Each of a window robot's two track drives needs an outer cover that also carries its shafts and fixes it to the robot. Datum: midway between the axles; x along travel, y away from the glass, z outward, mm.

- Belt round wheels at x ±42.5: outside radius 21, tooth tips 17.5, z 16 to 32. Its lower run must stay backed.
- Gear case: flat face at z 14.8; 6 mm bosses at (±13, 0) end at z 24, for 2.9 screws.
- Drive shaft at x 42.5: 3.98 journal, z 29.8 to 34.4. Fixed idler pin at x -42.5: 4 mm, to z 34.
- Robot posts at x ±71.5, z 24.5 end at y 3.5, for 2.9 screws.
- Chassis opening at y -5.5 to -3.5: |x| 67.2, z to 35.2.
- Floating cloth plate at y -15 to -12.4, which moves 1.5 up and down: its slot has |x| 65.5, z to 35.4, and the cover's lower end stands in it.
- The belt pushes the drive off the glass with 42 N.
- Spray must not pass into the robot. 120,000 a year.

Shaft supports, hood and feet in one piece keep the axles in line, so this is a moulding. PA6-GF30 gives the stiffness for the bearing seats.

The hood has a 1.8 mm outer wall, rounds over the belt with at least 1.5 mm of air and is open toward the glass. Two hollow bosses fit over the case's bosses, which locates the guard before its screws go in.

The drive shaft runs in a pressed-in sintered bush, 4 x 8 x 4 mm. The idler pin enters a blind seat, whose step keeps it in; a small hole vents it.

Two feet 2.5 mm thick lie on the robot's posts. Their screws stand at z 24.5 and the belt's middle at z 24, so the 42 N hardly tilts the drive and loads each screw with 21 N.

Between the wheels a 43 mm shoe lies 0.1 to 0.3 mm above the belt's teeth and backs the lower run. A slide forms the screw hole in each foot.

The part in CadQuery (millimetres):

```python
"""Track guard."""

from math import radians, tan
import cadquery as cq

DRAFT = 0.6  # degrees, on every moulded wall, boss and rib that has none of its own
BOSS = 6
CLEARANCE = 3.2
PRESS = 0.06
TOWER_D = 9.4
TOWER_BORE = 6.2
AXLE_X = 42.5
WHEEL_TIP_R = 18.68
BELT_TOOTH = (2.65, 1.78, 1.2)
TRACK_Z = (16, 32)
CASE_WALL = 1.8
CASE_FLOOR_Z = 13
CASE_BACK_Z = CASE_FLOOR_Z + CASE_WALL
GUARD_Z, GUARD_ROOM, GUARD_R, GUARD_LOW, GUARD_SCREW_X, GUARD_JOINT_Z, GUARD_BOSS_Z = 33, 22.4, 18, -8, 13, 24, 30
EAR_X, EAR_Y, EAR_Z, EAR_T, EAR_W = 71.5, 3.5, 24.5, 2.5, 9.6  # feet of the drive
JOURNAL_D = 3.98
SMALL_BUSH = (4, 8, 4)
IDLER_PIN = (4, 20)
IDLER_PIN_Z = 14


def lean(run, draft=DRAFT):
    """How far a drafted face moves sideways over that run."""
    return abs(run) * tan(radians(draft))


def pin(x, d, tip, root, draft=DRAFT):
    """A round boss or cored hole along z: d across at its tip, wider toward its root."""
    cone = cq.Solid.makeCone(
        d / 2, d / 2 + lean(root - tip, draft), abs(root - tip), cq.Vector(x, 0, tip), cq.Vector(0, 0, root - tip)
    )
    return cq.Workplane(obj=cone)


def bore(x, d, z0, z1):
    """A straight hole along z."""
    return cq.Workplane("XY", origin=(x, 0, z0)).circle(d / 2).extrude(z1 - z0)


def lead_in(x, d, z, way, size=0.3):
    """A chamfer on the mouth of a hole at z that opens up (1) or down (-1)."""
    return pin(x, d - 0.2, z - way * (size + 0.1), z, 45)


def block(x, y, length, width, radius, tip, root, draft=DRAFT):
    """A rib, wall or pocket along z with round corners: that size at its tip, wider toward its root."""
    grow = lean(root - tip, draft)
    foot = cq.Sketch().rect(length + 2 * grow, width + 2 * grow)
    if radius:
        foot = foot.vertices().fillet(radius + grow)
    plane = cq.Plane(origin=(x, y, root), xDir=(1, 0, 0), normal=(0, 0, tip - root))
    return cq.Workplane(plane).placeSketch(foot).extrude(abs(tip - root), taper=draft)


def guard_plan(z, inset=0, low=-15):
    """The side of the drive: round at the top corners, cut back at the lower ones."""
    half, top = AXLE_X + GUARD_ROOM + CASE_WALL - inset, GUARD_ROOM + CASE_WALL - inset
    r = GUARD_R - inset
    return (
        cq.Workplane("XY", origin=(0, 0, z))
        .moveTo(half, GUARD_LOW)
        .lineTo(half, top - r)
        .tangentArcPoint((half - r, top), relative=False)
        .lineTo(r - half, top)
        .tangentArcPoint((-half, top - r), relative=False)
        .lineTo(-half, GUARD_LOW)
        .lineTo(GUARD_LOW - low - half, low)
        .lineTo(half + low - GUARD_LOW, low)
        .close()
        .val()
    )


back = GUARD_Z + CASE_WALL
shell = cq.Solid.makeLoft([guard_plan(z, lean(z - CASE_BACK_Z) - 0.1) for z in (CASE_BACK_Z, back)], True)
room = cq.Solid.makeLoft(
    [guard_plan(z, CASE_WALL - 0.3 + lean(z - CASE_BACK_Z), -20) for z in (CASE_BACK_Z, GUARD_Z)], True
)
guard = (
    cq.Workplane(obj=shell)
    .cut(cq.Workplane(obj=room))
    .cut(block(0, GUARD_LOW - 10, 4 * AXLE_X, 21, 0, GUARD_Z, CASE_BACK_Z))  # open toward the glass
    .union(
        block(0, BELT_TOOTH[2] + 1.3 - WHEEL_TIP_R, 2 * (AXLE_X - WHEEL_TIP_R) - 5, 2, 0.9, TRACK_Z[0], back)
    )  # shoe that backs the lower run
    .union(block(0, -15, 2 * (AXLE_X - WHEEL_TIP_R) - 7, 3, 0, GUARD_Z, back, 0))
)

for side in (-1, 1):
    ear_hole = (
        cq.Workplane("XZ", origin=(side * EAR_X, EAR_Y - 0.5, EAR_Z)).circle(CLEARANCE / 2).extrude(-(EAR_T + 1))
    )
    screw_x = side * GUARD_SCREW_X
    guard = (
        guard.union(
            block(
                side * (EAR_X - 0.8), EAR_Y + EAR_T / 2,
                EAR_W, EAR_T - 2 * lean(4.5 + BOSS / 2), 0, EAR_Z + 4.5, CASE_BACK_Z,
            )
        )
        .cut(ear_hole)
        .union(pin(screw_x, TOWER_D, GUARD_JOINT_Z - 1.5, GUARD_Z))
        .cut(bore(screw_x, BOSS + 0.2, GUARD_JOINT_Z - 1.5, GUARD_JOINT_Z))  # locates on the case's boss
        .cut(pin(screw_x, TOWER_BORE, GUARD_JOINT_Z + 2, back))
        .cut(bore(screw_x, CLEARANCE, GUARD_JOINT_Z, back))
    )

guard = (
    guard.union(pin(AXLE_X, SMALL_BUSH[1] + 3.6, GUARD_BOSS_Z, GUARD_Z))
    .cut(bore(AXLE_X, SMALL_BUSH[1] - PRESS, GUARD_BOSS_Z, GUARD_BOSS_Z + SMALL_BUSH[2]))
    .cut(bore(AXLE_X, JOURNAL_D + 1.5, GUARD_BOSS_Z, back))
    .cut(lead_in(AXLE_X, SMALL_BUSH[1], GUARD_BOSS_Z, -1))
)
guard = (
    guard.union(pin(-AXLE_X, IDLER_PIN[0] + 4, GUARD_BOSS_Z, GUARD_Z))
    .cut(bore(-AXLE_X, IDLER_PIN[0] + 0.05, GUARD_BOSS_Z, IDLER_PIN_Z + IDLER_PIN[1] + 0.05))
    .cut(bore(-AXLE_X, IDLER_PIN[0] / 2, GUARD_BOSS_Z, back))  # vent; the step keeps the pin in
    .cut(lead_in(-AXLE_X, IDLER_PIN[0], GUARD_BOSS_Z, -1))
)

result = guard
```
